Two planetary stages need a link: it is driven by the first stage's planets and drives the second stage as its sun. Positions are along the axis from the sun's free end.

- Second stage: three planets of 30 teeth, module 2.5, at 60 mm radius, teeth from −2.4 to 29.4. The sun needs 18 teeth.
- An end cover stands at −3.5. A fixed web with a 54 mm hole stands from 30.5 to 46.5; the part goes in sun first. Beyond it the room is 142 mm wide.
- First stage: three planets on pins with 10 mm feet, 12 mm long, at 40.5 mm radius. Their washers lie on a face at 63.5.
- A 19.6 mm shaft runs through the middle, in two flanged bushes 20 × 26 × 20, flange 32 × 3. Its own gear starts at 64 and pushes on a 35 × 1 washer.

It turns at 417 rpm in oil and carries 173 Nm in a brake stop. Both stages should share load evenly. 300 a year.

Sun and carrier are one piece, so no joint has to pass the 173 Nm. It is turned from 16MnCr5, and the teeth are cut and case hardened.

The sun is 50 mm over its tips and passes the web's hole with 2 mm all round. It is 31 mm wide and covers the planets' teeth up to their far end. Under the tooth roots, 6.4 mm of steel remain round the bush.

Behind the teeth a 37 mm neck, below the root circle, lets the gear cutter run out. With its 26 mm bore it sees 23 N/mm² in the brake stop.

The disc is 108 mm across and 13 mm thick, which takes the pins' 12 mm feet. A recess of 35.5 × 4 mm sinks bush flange and washer flush with the face.

The bushes give the shaft 0.4 mm of play. The part has no other bearing, so it centres itself between its planets.

CAD program (CadQuery, mm):

```python
"""Carrier."""

import math
import cadquery as cq

LEAD_IN = 0.5


class Gear:
    """Spur gear, 20 deg pressure angle; backlash comes off the tooth."""

    def __init__(self, module, teeth, shift=0.0, backlash=0.08):
        self.module, self.teeth, self.shift, self.backlash = module, teeth, shift, backlash
        self.pitch_d = module * teeth
        self.tip_d = module * (teeth + 2 + 2 * shift)


SUN_1 = Gear(1.5, 15, 0.3)
PLANET_1 = Gear(1.5, 39, -0.3)
SUN_2 = Gear(2.5, 18)


def polar(r, angle):
    return r * math.cos(math.radians(angle)), r * math.sin(math.radians(angle))


def circle_of(pcd, count, start=0.0):
    return [polar(pcd / 2, start + k * 360 / count) for k in range(count)]


BEARING_X = 44
WINDOW_H = 34
WEB_T = 16
COLLAR_H = 14
REGISTER_H = 3
HOUSING_L = WINDOW_H + WEB_T + COLLAR_H
RING_1_X = HOUSING_L - BEARING_X
ORBIT_1 = (SUN_1.pitch_d + PLANET_1.pitch_d) / 2
PLANETS_1 = circle_of(2 * ORBIT_1, 3)
WASHER_T = 1
WASHER_2_D = 35
PIN_1_FOOT = 10
BUSH = (20, 26, 20, 32, 3)                                       # bore, outside, length, flange, its thickness
CARRIER_RECESS_D, CARRIER_RECESS = WASHER_2_D + 0.5, BUSH[4] + WASHER_T      # for a bush's flange and the first sun's thrust washer
CARRIER_FLOAT, CARRIER_D, CARRIER_T, CARRIER_NECK, SUN_2_W = 0.5, 108, 13, 37, 31        # the neck is a gear shaper's run-out
CARRIER_X, CARRIER_FACE = -BEARING_X + BUSH[4] + CARRIER_FLOAT, RING_1_X + REGISTER_H
CARRIER_L = CARRIER_FACE - CARRIER_X
_disc = CARRIER_L - CARRIER_T
CARRIER = [(BUSH[1], 0, LEAD_IN), (SUN_2.tip_d, 0, LEAD_IN), (SUN_2.tip_d, SUN_2_W), (CARRIER_NECK, SUN_2_W), (CARRIER_NECK, _disc),
           (CARRIER_D, _disc, LEAD_IN), (CARRIER_D, CARRIER_L, LEAD_IN), (CARRIER_RECESS_D, CARRIER_L), (CARRIER_RECESS_D, CARRIER_L - CARRIER_RECESS),
           (BUSH[1], CARRIER_L - CARRIER_RECESS, LEAD_IN)]


def chamfered(points):
    """The corners (diameter, z) of a half section, each chamfer opened into its two ends."""
    corners = []
    for before, (d, z, *size), after in zip([points[-1], *points], points, [*points[1:], points[0]]):
        for d2, z2, *_ in (before, after) if size else ():
            share = size[0] / math.hypot((d2 - d) / 2, z2 - z)
            corners.append((d + (d2 - d) * share, z + (z2 - z) * share))
        corners += [] if size else [(d, z)]
    return corners


def half_section(points):
    return cq.Workplane("XZ").polyline([(d / 2, z) for d, z in chamfered(points)]).close()


def flank(g, r):
    """Half the angle that a tooth spans at radius r, in degrees."""
    alpha = math.radians(20)
    at_r = math.acos(min(g.pitch_d / 2 * math.cos(alpha) / r, 1))
    thick = g.module * (math.pi / 2 + 2 * g.shift * math.tan(alpha)) - g.backlash
    return math.degrees(thick / g.pitch_d + math.tan(alpha) - alpha - math.tan(at_r) + at_r)


def tooth(g):
    """One tooth on +X as (radius, angle): its foot, then three points of the involute."""
    middle = g.pitch_d / 2 + g.shift * g.module
    root, top = middle - 1.25 * g.module, middle + 1.05 * g.module
    start = max(root, g.pitch_d / 2 * math.cos(math.radians(20)))
    return [(r, flank(g, r)) for r in (root, start, (start + top) / 2, top)]


def tooth_gaps(g, width):
    """What the cutter takes from a blank. The outline runs a little past the blank's tips."""
    points, step = tooth(g), 360 / g.teeth
    outline = cq.Workplane("XY").circle(g.tip_d / 2 + g.module)
    for k in range(g.teeth):
        rise, fall = ([polar(r, k * step + side * a) for r, a in points] for side in (-1, 1))
        outline = outline.lineTo(*rise[0]) if k else outline.moveTo(*rise[0])
        outline = (
            outline.lineTo(*rise[1])
            .threePointArc(rise[2], rise[3])
            .lineTo(*fall[3])
            .threePointArc(fall[2], fall[1])
            .lineTo(*fall[0])
        )
    return outline.close().extrude(width)


result = (
    half_section(CARRIER)
    .revolve(360, (0, 0, 0), (0, 1, 0))
    .faces(">Z")
    .workplane(origin=(0, 0, CARRIER_L))
    .pushPoints(PLANETS_1)
    .hole(PIN_1_FOOT, CARRIER_T)
    .cut(tooth_gaps(SUN_2, SUN_2_W))
)
```
